A shaft 14 mm across, with a 5 mm key, must drive the input disc of a hollow strain wave gearbox in a robot's wrist, at up to 5000 rpm and 2 N m. From the disc's end face, the disc is 42 mm in diameter and 5.6 long, with six M3 threads 4.5 deep on a 35.5 mm circle and a 29 mm bore; the shaft ends 3.5 mm inside that bore, its round-ended key, 10 mm long, ends 1.5 mm inside, and a collar on it stands 10.5 mm in front of the face. The disc has its own bearings, which take all thrust, the housing round it is 60 mm in bore, and 300 are wanted each year.

The disc is already held by its own bearings, so this part must turn it without pushing it along. It is screwed to the disc and only keyed on the shaft, where it can slide, with 0.5 mm left before the shaft's collar.

A flange 48 mm across has a recess 3 mm deep that fits over the 42 mm disc, which centres the hub better than screws could. Six M3 screws pass through 6 mm of steel; 2 N m puts only 2000 / 17.75 / 6 = 19 N on each.

A boss 24 mm across lengthens the 14 mm bore to 10 mm. Without its round ends, the key bears over 5 mm of it, at about 286 / (5 x 2) = 29 MPa, so plain C45 does without hardening. The piece is turned from bar, the keyway broached right through, and the holes drilled in a jig.

CAD program (FreeCAD, mm):

```python
"""Input hub. The disc's end face lies on z = -33.5, with the disc above it; the shaft comes from below."""

import math
import FreeCAD as App
import Part
from FreeCAD import Vector


def polar(r, degrees):
    return r * math.cos(math.radians(degrees)), r * math.sin(math.radians(degrees))


def ring(z, pcd, count):
    """Places on a bolt circle; they straddle the x axis."""
    return [Vector(*polar(pcd / 2, 180 / count + 360 * k / count), z) for k in range(count)]


CLEAR = {3: 3.4, 4: 4.5, 5: 5.5, 6: 6.6, 8: 9, 10: 11, 12: 13.5, 16: 17.5, 20: 22}  # ISO 273
KEY = {10: (3, 1.8, 1.2), 14: (5, 3, 2), 19: (6, 3.5, 2.5), 24: (8, 4, 3), 35: (10, 5, 3)}  # DIN 6885: width, depth in the shaft, height over it
KEY_ROOM = 0.3
SW6_END = 42
SW6_IN_PCD = 35.5
SW6_IN = 33.5

# screwed to the gearbox's input disc, keyed on the 14 mm shaft
OUTSIDE = [(24, 4), (48, 9)]  # (diameter, length) steps from START upward
INSIDE = [(14, 10), (SW6_END, 3)]
START = -SW6_IN - 10
EDGE = 0.5
HOLE_DEPTH = 6.5


def spun(points):
    """Revolves the outline (radius, height) about the z axis."""
    outline = [Vector(r, 0, z) for r, z in points]
    face = Part.Face(Part.makePolygon(outline + outline[:1]))
    return face.revolve(Vector(0, 0, 0), Vector(0, 0, 1), 360)


def contour(steps, start, edge, side):
    """(radius, height) along steps, with a chamfer on each outer corner; side is 1 for a shaft, -1 for a bore."""
    points, z = [], start
    for k, (d, length) in enumerate(steps):
        before = side * (d - steps[k - 1][0]) / 2 if k else math.inf
        after = side * (d - steps[k + 1][0]) / 2 if k + 1 < len(steps) else math.inf
        points += [(d / 2 - side * edge, z), (d / 2, z + edge)] if before > edge - 0.01 else [(d / 2, z)]
        z += length
        points += [(d / 2, z - edge), (d / 2 - side * edge, z)] if after > edge - 0.01 else [(d / 2, z)]
    return points


def keyway(bore, z0, z1):
    width, _, over = KEY[bore]
    return Part.makeBox(bore / 2 + over + KEY_ROOM, width, z1 - z0, Vector(0, -width / 2, z0))


sleeve = spun(contour(OUTSIDE, START, EDGE, 1) + contour(INSIDE, START, EDGE, -1)[::-1])
end = START + sum(length for _, length in OUTSIDE)
sleeve = sleeve.cut(keyway(INSIDE[0][0], START, end))

# the screw holes start 0.5 below the flange and run out through the floor
holes = [Part.makeCylinder(CLEAR[3] / 2, HOLE_DEPTH + 0.5, place)
         for place in ring(-SW6_IN - 6 - 0.5, SW6_IN_PCD, 6)]

result = sleeve.cut(holes)
Part.show(result)
```
